A steel vane on a 30 mm hub swings 90° in a chamber of 72 mm bore, with floors 23 mm either side of its middle and 1.5 mm corner radii, and needs sealing between its two faces against 1.0 MPa of unlubricated air from either side. Opposite the vane, the rubber packing of a fixed divider rubs along the hub from floor to floor. The vane is 13 mm thick, with 7° draft from 31 mm radius and ±17.5 mm at its middle, then a 3.6 mm tongue out to 33.5 mm and ±20.5 mm; the hub has a 26 mm groove from 20.5 to 24.2 mm at each end, with a 28 mm land beyond that runs in a 28.1 mm hole in the floor, and the shaft floats 0.1 mm endways. The same part must cushion the vane at both ends of its stroke, where a flat pad waits 8 mm from the vane's middle plane, under 22.5 N m and blows of 0.12 J, at 5 to 60 °C; 10,000 are needed a year.

Sealing and cushioning are moulded together in nitrile and vulcanised straight onto the primed shaft, so nothing can work loose.

A 7.6 mm wide frame wraps the tongue and clears the chamber by 0.4 mm. Two lips on it close that gap, one for each direction of pressure. Each ends in a 0.3 mm flat to keep drag low. They are squeezed 0.25 mm in the bore and 0.35 mm on the floors, where they have to follow the shaft's float.

A collar fills each hub groove and presses 0.35 mm on the floor. Without it, air would slip round the end of the hub.

The bumpers are 12 x 30 mm and 1.5 mm thick, centred at 23 mm radius on solid steel. Full torque gives 980 N on the 286 mm² inside the rounded edge, or 3.4 MPa. A low web, 4 mm wide, feeds each bumper with rubber from the frame. The mould parts between the lips.

CAD program (CadQuery, mm):

```python
"""Vane seal."""

import cadquery as cq

edge_r = 0.6
bore_d, chamber_l, floor_r = 72, 46, 1.5
hub_d = 30
land_d = 28  # the hub's ground ends, on which the O-rings run
collar_seat_d, collar_z = 26, 24.2  # a groove at each end of the hub, for the vane seal's collars
vane_t, vane_r, vane_z, vane_corner = 13, 31, 17.5, 4
tongue_t, tongue_r, tongue_z = 3.6, 33.5, 20.5  # the rim that the rubber is bonded round
forge_draft, forge_r, forge_fillet, forge_stock = 7, 1.5, 2, 1.1
lip_squeeze = 0.25
float_squeeze = 0.1  # lips and collars press so much further into the floors, to follow the shaft's end play
seal_t, seal_gap, lip_y, lip_w, lip_flat = 7.6, 0.4, 2.2, 2, 0.3
bumper_r, bumper_w, bumper_l, bumper_h = 23, 12, 30, 1.5  # bonded on solid steel; 3.4 MPa under the full torque
tie_w, tie_h, tie_r = 4, 0.6, 32  # a low web feeds each bumper from the frame
floor_z = chamber_l / 2
stop_offset = vane_t / 2 + bumper_h


def cylinder(radius, height):
    """A cylinder about Z, centred on the origin, with its seam away from the vane."""
    plane = cq.Plane(origin=(0, 0, -height / 2), xDir=(-1, 0, 0), normal=(0, 0, 1))
    return cq.Workplane(plane).circle(radius).extrude(height)


def hub_and_vane():
    """The middle of the shaft: the hub, the vane's drafted slab, and its rim."""
    outline = (
        cq.Sketch()
        .push([(vane_r / 2, 0)])
        .rect(vane_r, 2 * vane_z)
        .reset()
        .vertices()
        .fillet(vane_corner)
    )
    half = (
        cq.Workplane("XZ")
        .placeSketch(outline)
        .extrude(vane_t / 2, taper=forge_draft)
        .faces("<Y")
        .edges()
        .fillet(forge_r)
    )
    slab = half.union(half.mirror("XZ"))
    rim = cq.Workplane("XY", origin=(-hub_d / 4, 0, 0)).box(
        hub_d / 4 + tongue_r + forge_stock,
        tongue_t,
        2 * (tongue_z + forge_stock),
        centered=(False, True, True),
    )
    # the slab's foot on both sides of the rim
    foot = cq.selectors.BoxSelector(
        (-1, -tongue_t / 2 - 0.2, -vane_z - 0.5),
        (vane_r + 0.5, tongue_t / 2 + 0.2, vane_z + 0.5),
        boundingbox=True,
    )
    return (
        rim.union(slab)
        .edges(foot)
        .fillet(forge_fillet)
        .union(cylinder(hub_d / 2, 2 * (tongue_z + forge_stock)))
        .intersect(cylinder(tongue_r, 2 * tongue_z))
    )


def chamber_section(grow, ends=0):
    """Half the chamber in a plane through the axis, grown by so much all round, and by so much more toward the floors."""
    width = bore_d / 2 + grow
    return (
        cq.Sketch()
        .push([(width / 2, 0)])
        .rect(width, chamber_l + 2 * (grow + ends))
        .reset()
        .vertices(">X")
        .fillet(floor_r + grow)
    )


def vane_rubber():
    """The room in the mould: the frame round the vane, its two lips, the bumpers, and a collar round each end of the hub.
    The lips run into the collars, which press on the floors and carry the packing's corners, so no air passes round the hub."""
    rubber = (
        cq.Workplane("XZ", origin=(0, seal_t / 2, 0))
        .placeSketch(chamber_section(-seal_gap))
        .extrude(seal_t)
    )
    for y in (lip_y, -lip_y):
        lip = (
            cq.Workplane("XZ", origin=(0, y + lip_w / 2, 0))
            .placeSketch(chamber_section(lip_squeeze, float_squeeze))
            .extrude(lip_w)
            .faces("|Y")
            .edges()
            .chamfer((lip_w - lip_flat) / 2)
        )
        rubber = rubber.union(lip)
    bumpers = (
        cq.Workplane("XZ", origin=(bumper_r, stop_offset, 0))
        .slot2D(bumper_l, bumper_w, 90)
        .extrude(2 * stop_offset)
        .faces("|Y")
        .edges()
        .fillet(edge_r)
    )
    ties = cq.Workplane("XY", origin=(bumper_r, 0, 0)).box(
        tie_r - bumper_r, vane_t + 2 * tie_h, tie_w, centered=(False, True, True)
    )
    rubber = rubber.union(bumpers).union(ties)
    face = floor_z + lip_squeeze + float_squeeze
    collar = [(0, tongue_z), (hub_d / 2, tongue_z), (hub_d / 2, face), (land_d / 2, face), (land_d / 2, collar_z), (0, collar_z)]
    for way in (1, -1):
        rubber = rubber.union(
            cq.Workplane("XZ")
            .polyline([(r, way * z) for r, z in collar])
            .close()
            .revolve(360, (0, 0, 0), (0, 1, 0))
        )
    return rubber


shaft = hub_and_vane().union(cylinder(collar_seat_d / 2, 2 * collar_z))

result = vane_rubber().cut(shaft)
```
